This cover closes a robot's side behind its waving arm. Datum: body axis, x outward, z from the floor. The body is symmetrical front to back and side to side.

Continue the body's skin. Half width (height): 130 (160), 159 (183), 167 (231), 169 (390), 166 (490), 157 (553), 148 (574). Half depths there: 104, 138, 152, 157, 152, 135, 122; sections are superellipses.

The seam with the front and back shells is ±36 wide at z 161, ±88 at 195, ±105 from 260 to 365, ±102 at 470, ±80 at 536, closing at 156 and 570. The shells' edges are rebated inside to half of 3 mm. A skirt, radius 180 at z 145 and 144 at z 203, trims the foot.

The frame offers M3 nuts at x 134: y ±37, z 470, and y 0, z 335. A 37 mm hub turns at z 495. A sensor screws on from inside at x 158, z 427. Hands press it with 100 N. 3,000 yearly.

Because the body is symmetrical, one shape turned by half a turn serves both sides, so a single mould makes all 3,000. The cover is ABS with a 3 mm wall, painted outside.

A thin lip runs behind the neighbouring shells. It overlaps them by 3 mm beyond a 0.7 mm seam, so no one can see into the body, and the shells can go on last. The lip lies 0.15 mm under their rebates.

Three wells reach inward to the frame at x 134, with sunk seats for M3 heads. All three lie behind the hanging arm, out of sight. They also carry a hand's push into the frame; the stiffness between them is to be tested. Their holes are 4 mm, to allow for shrinkage over the distance.

The opening for the hub leaves about 1.5 mm all round, wide enough not to rub and too narrow for a finger. It does not keep dust out. A boss behind the skin takes the sensor's screw. The seam narrows outward by 1 degree for release.

CAD program (CadQuery, mm):

```python
"""Side surround."""

from math import cos, hypot, radians, sin, tan
import cadquery as cq

WALL, BIG_WALL = 2.5, 3
SEAM = 0.3
SHELL_SEAM = 0.7
LAP, LAP_GAP = 3, 0.15  # half laps behind the seams
DRAFT, PIN_DRAFT = 1, 0.6
BOSS_D, PILOT_D = 6.5, 2.35  # for 2.9 thread-forming screws
WELL_D, WELL_WALL = 11.5, 2  # sunk seat of an M3 screw
M3_WIDE = 4  # in mouldings whose screws lie far apart
SKIRT_TOP = 203
SKIRT_LINE = [(180, 145), (144, SKIRT_TOP)]
TORSO = [(160, 130, 104, 2.2, 4), (169, 148, 123, 2.2, 4.3), (183, 159, 138, 2.2, 4.6), (203, 165, 147, 2.2, 4.9),
         (231, 167, 152, 2.2, 5), (272, 168, 154, 2.2, 5), (330, 169, 156, 2.2, 5), (390, 169, 157, 2.2, 4.7),
         (445, 168, 156, 2.2, 4.2), (490, 166, 152, 2.2, 3.6), (525, 163, 146, 2.1, 3.1), (553, 157, 135, 2.1, 2.7),
         (574, 148, 122, 2, 2.4), (591, 134, 107, 2, 2.2), (603, 118, 92, 2, 2)]
SURROUND_EDGE = [(0, 156), (36, 161), (66, 176), (88, 195), (100, 220), (105, 260), (105.5, 310), (105.5, 365), (104.5, 420), (102.5, 470),
                 (95, 510), (80, 536), (59, 555), (31, 567), (0, 570)]  # (half width, height) of the seam round a side surround
FRAME_X = 134  # outer face of side rails and bridge
RAIL_ZS = (235, 335)
SURROUND_FIX = [(-37, 470), (37, 470), (0, RAIL_ZS[1])]  # (y, z), behind the flipper
SHOULDER_Z = 495
HOME_R = 58
HUB_D = 37
X = cq.Vector(1, 0, 0)
Z = cq.Vector(0, 0, 1)


def polar(r, angle, z=0):
    """A point round the body."""
    return cq.Vector(r * sin(radians(angle)), -r * cos(radians(angle)), z)


def peg(at, d, length, draft=0):
    """A round of diameter d at its start, which widens along X by the draft."""
    if not draft:
        return cq.Solid.makeCylinder(d / 2, length, at, X)
    return cq.Solid.makeCone(d / 2, d / 2 + length * tan(radians(draft)), length, at, X)


def sunk(rings, depth):
    """Rings of points, moved into their surface. The last ring stays flat."""
    moved = []
    for i, row in enumerate(rings):
        below, above, points = rings[max(i - 1, 0)], rings[min(i + 1, len(rings) - 1)], []
        for j, p in enumerate(row):
            out = (row[(j + 1) % len(row)] - row[j - 1]).cross(above[j] - below[j]).normalized()
            if row is not rings[-1]:
                points.append(p - out * depth)
            else:
                points.append(p - (out - Z * out.z) * (depth / (1 - out.z ** 2)))
        moved.append(points)
    return moved


def closed(side, foot_z):
    """A solid within a flowing side, closed by a flat top and a flat foot."""
    top, hem = sorted(side.Edges(), key=lambda e: e.Length())[-2:]
    foot = hem.transformGeometry(cq.Matrix([[0.8, 0, 0, 0], [0, 0.8, 0, 0], [0, 0, 1e-9, foot_z]]))
    lids = [cq.Face.makeFromWires(cq.Wire.assembleEdges([edge])) for edge in (foot, top)]
    shell = cq.Shell.makeShell([side, cq.Face.makeRuledSurface(foot, hem), *lids])
    return cq.Solid.makeSolid(shell).fix()


def torso_radius(angle, wide, deep, p, q):
    r = wide
    for _ in range(30):
        r /= (abs(r * sin(radians(angle)) / wide) ** p + abs(r * cos(radians(angle)) / deep) ** q) ** (1 / q)
    return r


def torso_skin(depth=0):
    rings = [[polar(torso_radius(a, *row), a, z) for a in range(270, 630, 10)] for z, *row in TORSO]
    side = cq.Face.makeSplineApprox([row + row[:1] for row in sunk(rings, depth)], tol=0.05, minDeg=3, maxDeg=3)
    return cq.Workplane(obj=closed(side, 140 + depth))


def surround_seam(gap=0):
    """It narrows outward by the draft."""
    edge = [cq.Vector(0, y, z) for y, z in SURROUND_EDGE] + [cq.Vector(0, -y, z) for y, z in SURROUND_EDGE[-2:0:-1]]
    outs = [((after - p).normalized() + (p - before).normalized()).cross(X).normalized()
            for before, p, after in zip(edge[-1:] + edge, edge, edge[1:] + edge[:1])]
    ends = [[p + X * x + out * (gap + (152 - x) * tan(radians(DRAFT))) for p, out in zip(edge, outs)] for x in (110, 260)]
    wires = [cq.Wire.assembleEdges([cq.Edge.makeSpline(points, periodic=True)]) for points in ends]
    return cq.Workplane(obj=cq.Solid.makeLoft(wires, True))


def skirt_skin(gap):
    """The skirt's flare, carried on upward into the torso."""
    (r0, z0), (r1, z1) = SKIRT_LINE
    shift = gap * hypot(r1 - r0, z1 - z0) / (z1 - z0)
    top_r, top_z = 2 * r1 - r0, 2 * z1 - z0
    return (
        cq.Workplane("XZ")
        .polyline([(0, z0), (r0 + shift, z0), (top_r + shift, top_z), (0, top_z)])
        .close()
        .revolve(360, (0, 0), (0, 1))
    )


HOME_TIP = cq.Vector(158, 0, SHOULDER_Z - HOME_R - 10)

feet = [cq.Vector(FRAME_X, y, z) for y, z in SURROUND_FIX]

# boss and screw wells, ending within the wall
posts = cq.Workplane(obj=peg(HOME_TIP, BOSS_D, 15, DRAFT))
for p in feet:
    posts = posts.union(cq.Workplane(obj=peg(p, WELL_D, 45, DRAFT)))
posts = posts.intersect(torso_skin(BIG_WALL / 3))

# wall with its lip behind the seam
lip = torso_skin(BIG_WALL / 2 + LAP_GAP).intersect(surround_seam(LAP + SHELL_SEAM))
surround = (
    torso_skin()
    .intersect(surround_seam())
    .union(lip)
    .cut(skirt_skin(2 * SEAM))
    .cut(torso_skin(BIG_WALL))
    .union(posts)
)

# hub opening, pilot hole and screw seats
surround = surround.cut(cq.Workplane(obj=peg(cq.Vector(FRAME_X, 0, SHOULDER_Z), HUB_D + 2, 45, DRAFT)))
surround = surround.cut(cq.Workplane(obj=peg(HOME_TIP, PILOT_D, 8.5, -PIN_DRAFT)))
for p in feet:
    surround = surround.cut(cq.Workplane(obj=peg(p + X * WALL, WELL_D - 2 * WELL_WALL, 45, DRAFT)))
    surround = surround.cut(cq.Workplane(obj=peg(p, M3_WIDE, WALL)))

result = surround
```
